- Edging along each long side of a table cart's top. It guards the deck sheet's raw edge and takes the knocks.
- Heights are from the top of the side rail, distances from the cart's middle line.
- The side rail's outer face is at 535, and its top edge is rounded to a radius of 4.
- The deck sheet, 1.5 thick, ends at 524.
- Five plastic strips on the deck end at a height of 4.5; pallets slide on them and must clear the edging.
- The cart's outline is 1,100 × 1,500, and similar edging, 25 wide, runs across both ends.
- Someone may press down on the outermost edge with 500 N over a 50 mm length.
- Number needed: 200 a year.

Flat steel bar does this without any forming: S235, 25 × 3, sawn to 1,500, welded to the rail and powder coated with the frame.

The bar runs from 525 to 550. That leaves 1 mm to the deck sheet, 6 mm of flat seat on the rail before its edge rounds off, and a 15 mm overhang past the rail's face, under which the weld is out of sight.

The overhang sets the thickness. With 500 N at its edge, 19 mm from the flat seat, a 50 mm length sees 9.5 N m: 127 MPa at 3 mm, but 285 MPa at 2 mm, beyond the yield point of 235 MPa. At 3 mm the bar stands 1.5 above the sheet, so it hides the cut edge, and stays 1.5 below the strips, so pallets pass over it.

The ends are mitred at 45° to meet the end edging. Left square, the two bars would form a sharp corner that stands 15 mm past the frame both ways, and can catch clothes and cut legs. So each corner is ground to a radius of 10, across both bars, after welding and before coating. Half of the round lies on this bar and half on the end edging, whose designer is asked for the same radius.

The part in build123d (millimetres):

```python
"""Side border. The origin lies in the middle of its underside, on the rail's top and 537.5 from the cart's middle line; the outer edge faces -y."""

from build123d import *

CART_L = 1500
BORDER_W = 25
BORDER_T = 3
BORDER_R = 10  # of the cart's corners, ground across both bars after welding


def both(half):
    """A symmetric outline from its right half."""
    return half + [(-p[0], *p[1:]) for p in reversed(half)]


def outline(plane, corners):
    """A sketch through the corners (u, v), or (u, v, radius) where they are rounded."""
    area = sum(a[0] * b[1] - a[1] * b[0] for a, b in zip(corners, corners[1:] + corners[:1]))
    with BuildSketch(plane) as sketch:
        Polygon(*[p[:2] for p in (corners if area > 0 else corners[::-1])], align=None)
        for u, v, radius in [p for p in corners if len(p) > 2]:
            fillet(sketch.vertices().sort_by_distance((u, v, 0))[0], radius)
    return sketch.sketch


length = CART_L

with BuildPart() as bar:
    extrude(outline(Plane.XY, both([(length / 2, -BORDER_W / 2), (length / 2 - BORDER_W, BORDER_W / 2)])), BORDER_T)
    # This bar's half of each rounded corner; the end edging has the other
    extrude(outline(Plane.XY, both([(length / 2, -BORDER_W / 2, BORDER_R), (length / 2, BORDER_W / 2)])), BORDER_T, mode=Mode.INTERSECT)

result = bar.part
```
